Five strokes of a hand lever, 44° each, must turn a 20 mm shaft past 180° to charge a breaker's closing spring; the spring then carries the shaft on to 197°, where an 8 mm dowel in this wheel, at 23 mm radius, lands on a prop, and a sixth stroke must find nothing to push. A driving and a holding pawl, both 8 mm wide, engage 97.3° apart and reach in to 31.2 mm radius. A hand force of 250 N at 165 mm gives 41 Nm, which passes to the shaft by a 6 × 6 × 20 mm key. Along the shaft 20.3 mm is free, with the pawls at the outer end and the prop at the inner one. Counted from the breaker's rear upward, as the shaft turns, the driving pawl meets its first tooth at -40°, the prop stops the dowel at 165°, and the key lies at 180° while the spring is discharged. Production is 3,000 a year, for 10,000 chargings each.

With 37 pitches, a stroke advances four teeth, or 38.9°, and leaves 5° for the pawl to drop in. Five strokes make 194.6°, past dead centre but short of the prop. With 36 pitches they would make 200° and force the dowel against it. The pawls stand ten pitches apart, so both seat together.

Four notches are left out where a sixth stroke would bite. There the driving pawl slides on the full 34 mm radius, and the lever idles.

The teeth are 3.5 mm deep. One tooth takes 41 Nm / 32.6 mm = 1.3 kN, and 41 mm² at its root shears with 31 MPa. The toothed disc is only 8 mm wide; a 32 mm hub brings the length to 20 mm, so that the whole key bears. Outside the dowel 3.5 mm remains to the tooth roots.

Teeth, hub, keyway and dowel hole all run along the axis, so one pressing forms them. The wheel is sintered and hardened against wear, and only the bore and the dowel's seat are ground.

The model, in FreeCAD:

```python
"""Ratchet wheel, as it stands with the spring discharged.

x runs outward along the shaft from the breaker's middle, and the free length starts at 35; y (to the rear) and z (up) count from the shaft's axis.
"""

import math
import FreeCAD as App
import Part
from FreeCAD import Vector


def spot(centre, radius, angle):
    """The point at that radius and angle from the centre."""
    return centre[0] + radius * math.cos(math.radians(angle)), centre[1] + radius * math.sin(math.radians(angle))


def heading(start, end):
    return math.degrees(math.atan2(end[1] - start[1], end[0] - start[0]))


def swung(point, angle, about=(0, 0)):
    return spot(about, math.dist(about, point), heading(about, point) + angle)


O = (0, 0)
PRESS = 0.03  # the dowel's seat is ground so much under its size
SHAFT_D = 20
PIN_D = 8
CAM_SHAFT = (30, 126)
KEY_ANGLE = 180
KEY_W = 6
RATCHET_X, RATCHET_TEETH, RATCHET_TIP, RATCHET_ROOT, FIRST_TOOTH = (35.2, 47.2, 55.2), 37, 34, 30.5, -40
TOOTH = 360 / RATCHET_TEETH
STROKES = 5
STROKE_TEETH = 4
CHARGED = 197  # from the last stroke the spring, well past dead centre, runs the shaft on until the dowel meets the prop
STOP_PIN_CHARGED = spot(CAM_SHAFT, 23, 165)
STOP_PIN = swung(STOP_PIN_CHARGED, -CHARGED, CAM_SHAFT)
X_AXIS = Vector(1, 0, 0)


def disc(diameter, start, end, centre=O):
    """A cylinder along x, its centre given in y, z."""
    return Part.makeCylinder(diameter / 2, end - start, Vector(start, *centre), X_AXIS)


def tooth_space(start, end, angle, radius=0.3):
    """The space in front of a tooth's face, rounded at the root."""
    root = Vector(start, *spot(O, RATCHET_ROOT, angle))
    top = Vector(start, *spot(O, RATCHET_TIP + 2, angle))
    back = Vector(start, *spot(O, RATCHET_TIP + 0.3, angle - TOOTH + 0.3))
    up = (top - root).normalize()
    along = (back - root).normalize()
    half = up.getAngle(along) / 2
    p = root + up * (radius / math.tan(half))
    q = root + along * (radius / math.tan(half))
    middle = root + (up + along).normalize() * (radius / math.sin(half) - radius)
    wire = Part.Wire([
        Part.Arc(p, middle, q).toShape(),
        Part.LineSegment(q, back).toShape(),
        Part.LineSegment(back, top).toShape(),
        Part.LineSegment(top, p).toShape(),
    ])
    return Part.Face(wire).extrude(Vector(end - start, 0, 0))


def keyway(start, end):
    box = Part.makeBox(end - start, 12.8, KEY_W, Vector(start, 0, -KEY_W / 2))  # DIN 6885
    return box.rotated(Vector(0, 0, 0), X_AXIS, KEY_ANGLE)


def make_ratchet_wheel():
    hub, start, end = RATCHET_X
    gap = range(RATCHET_TEETH - STROKE_TEETH * STROKES, RATCHET_TEETH - STROKE_TEETH * (STROKES - 1))  # no teeth where a sixth stroke would bite: the handle idles at full charge
    wheel = disc(32, hub, start).fuse(disc(2 * RATCHET_TIP, start, end))
    faces = [FIRST_TOOTH + k * TOOTH for k in range(RATCHET_TEETH) if k not in gap]
    wheel = wheel.cut([tooth_space(start, end, a) for a in faces])
    pin = (STOP_PIN[0] - CAM_SHAFT[0], STOP_PIN[1] - CAM_SHAFT[1])
    wheel = wheel.cut(disc(SHAFT_D, hub, end))
    wheel = wheel.cut(keyway(hub, end))
    wheel = wheel.cut(disc(PIN_D - PRESS, hub, end, pin))
    return wheel.removeSplitter()


result = make_ratchet_wheel()
Part.show(result)
```
